- Carries the valve box on the end of a robot gripper's frame.
- Datum: the box's centre, seen from the box; x to the right, y up.
- Box: 150 x 200 mm, 95 mm deep, 2.4 kg, with four M6 threads, 12 mm deep, at (±55, ±75) in its back.
- Hoses and a cable leave through the back at (-22, -52), (16, -52), (16, 68) and (-22, 68). Their plugs need 24 mm holes.
- Frame: the open end of a square steel tube, 50 x 50 x 3 mm, centred at (-35, 1). The joint is permanent.
- Load: about 50 N in a full swing, any way.
- Splashes; the tube's end should be closed.
- 600 a year.

A flat plate between box and tube closes the tube's end and gives the box a seat in one piece. It is mild steel, to weld to the tube, and laser-cut with all its holes, so it needs no drilling.

At 140 x 180 mm it stays 5 and 10 mm inside the box's edges, and nothing sticks out to catch a hose. The four 6.6 mm holes lie 15 mm from the edges.

The four 24 mm openings sit above and below the tube, with at least 16 mm between their rims and its walls. That leaves room for the weld and for fingers on the plugs.

The load would allow thinner sheet. The 6.35 mm plate keeps its seat flat beside the weld, and an M6 x 16 screw through it still has 9.6 mm in the box's 12 mm threads.

The model, in FreeCAD:

```python
"""Valve plate."""

import FreeCAD as App
import Part
from FreeCAD import Vector

CLEARANCE = {4: 4.5, 5: 5.5, 6: 6.6, 8: 9, 10: 11, 12: 13.5, 16: 17.5, 20: 24}


def corners_of(width, height, about=(0, 0)):
    return [(about[0] + u * width / 2, about[1] + v * height / 2) for u, v in ((1, 1), (-1, 1), (-1, -1), (1, -1))]


VALVE_PLATE_T = 6.35

VALVE_BOX_SCREWS = corners_of(110, 150)
VALVE_PORTS = {"supply": (-22, -52), "valve": (16, -52), "opens": (16, 68), "shuts": (-22, 68)}  # in its back
width, height, r = 140, 180, 8
thickness = VALVE_PLATE_T
holes = [(CLEARANCE[6], VALVE_BOX_SCREWS), (24, VALVE_PORTS.values())]

part = Part.makeBox(width, height, thickness, Vector(-width / 2, -height / 2, 0))
part = part.makeFillet(r, [e for e in part.Edges if e.BoundBox.ZLength > thickness / 2])
part = part.cut([Part.makeCylinder(d / 2, thickness + 2, Vector(x, y, -1)) for d, spots in holes for x, y in spots])

result = part
Part.show(result)
```
